Please design the pin for a cabinet door's hinge. The door has two such hinges, one above the other, and swings 191 degrees.

Datum is the top face of the uppermost bush, with depths measured down the vertical axis. Four knuckles, 21.5 mm apart, belong alternately to the door and the cabinet, the door's being uppermost. Each holds an acetal bush of 5.1 mm bore with a 10 mm flange on top. The lowest knuckle ends at 85.9 mm.

The flanges carry the door's weight. The pin takes the sideways pull, 140 N per hinge with someone pressing on the door's free edge.

It must drop in from above without force, stay in if pushed from below, and come out again for service. Above and below the knuckles there is 5 mm of room round the axis. The lower pin goes in first, through the 92 mm free between the hinges.

The door is wiped with mild detergent. We need 4,000 pins a year.

A headed pin with a clip at the bottom meets the request: gravity seats it, and the clip stops it from being pushed up. It is cold headed from 304 stainless wire, which suits 4,000 a year and wet wiping, and the clip groove is rolled.

The shank is 5 mm, to run in the 5.1 mm bushes. The two door knuckles share the pull. The upper one overhangs the cabinet knuckle below it by 21.5 mm, which bends the pin to 122 MPa (70 N x 21.5 mm / 12.3 mm³), below the roughly 210 MPa proof stress of 304.

The head is 8 mm across and 1.5 mm high. It rests on the 10 mm flange and stays inside the 5 mm of room round the axis.

The groove is 4 mm in diameter and 0.75 mm wide, for a standard E-clip. It starts 0.35 mm below the last knuckle, so the clip doesn't bind. The last millimetre tapers to 3.8 mm to find the bushes. Overall length is 90.9 mm, which just passes between the hinges.

The model, in build123d:

```python
"""Hinge pin. Drops in from above; an E-clip under the fixed leaf keeps it there.
z counts upward from mid-height of the four knuckles; the top face of the uppermost bush is at PIN_TOP, z = 43.45."""

from build123d import *

KNUCKLE = 20.4
KNUCKLE_PITCH = 21.5
HINGE_L = 3 * KNUCKLE_PITCH + KNUCKLE
PIN_D = 5
PIN_HEAD = 8
PIN_HEAD_H = 1.5
PIN_TAIL_H = 3.5
PIN_GROOVE = (4, 0.75)
BUSH_T = 1


def turned(*points):
    """A solid of revolution about z from (radius, z) points."""
    with BuildPart() as part:
        with BuildSketch(Plane.XZ):
            Polygon(*points, align=None)
        revolve(axis=Axis.Z)
    return part.part


def ring(bore, d, z0, z1):
    return turned((bore / 2, z0), (d / 2, z0), (d / 2, z1), (bore / 2, z1))


PIN_TOP, PIN_TIP, GROOVE_Z = HINGE_L / 2 + BUSH_T, -HINGE_L / 2 - PIN_TAIL_H, -HINGE_L / 2 - 1.1
PIN_LINE = [(0, PIN_TOP + PIN_HEAD_H), (PIN_HEAD / 2 - 0.5, PIN_TOP + PIN_HEAD_H), (PIN_HEAD / 2, PIN_TOP + 1), (PIN_HEAD / 2, PIN_TOP),
            (PIN_D / 2, PIN_TOP), (PIN_D / 2, PIN_TIP + 1), (PIN_D / 2 - 0.6, PIN_TIP), (0, PIN_TIP)]

with BuildPart() as part:
    add(turned(*PIN_LINE))
    add(ring(PIN_GROOVE[0], PIN_HEAD, GROOVE_Z, GROOVE_Z + PIN_GROOVE[1]), mode=Mode.SUBTRACT)

result = part.part
```
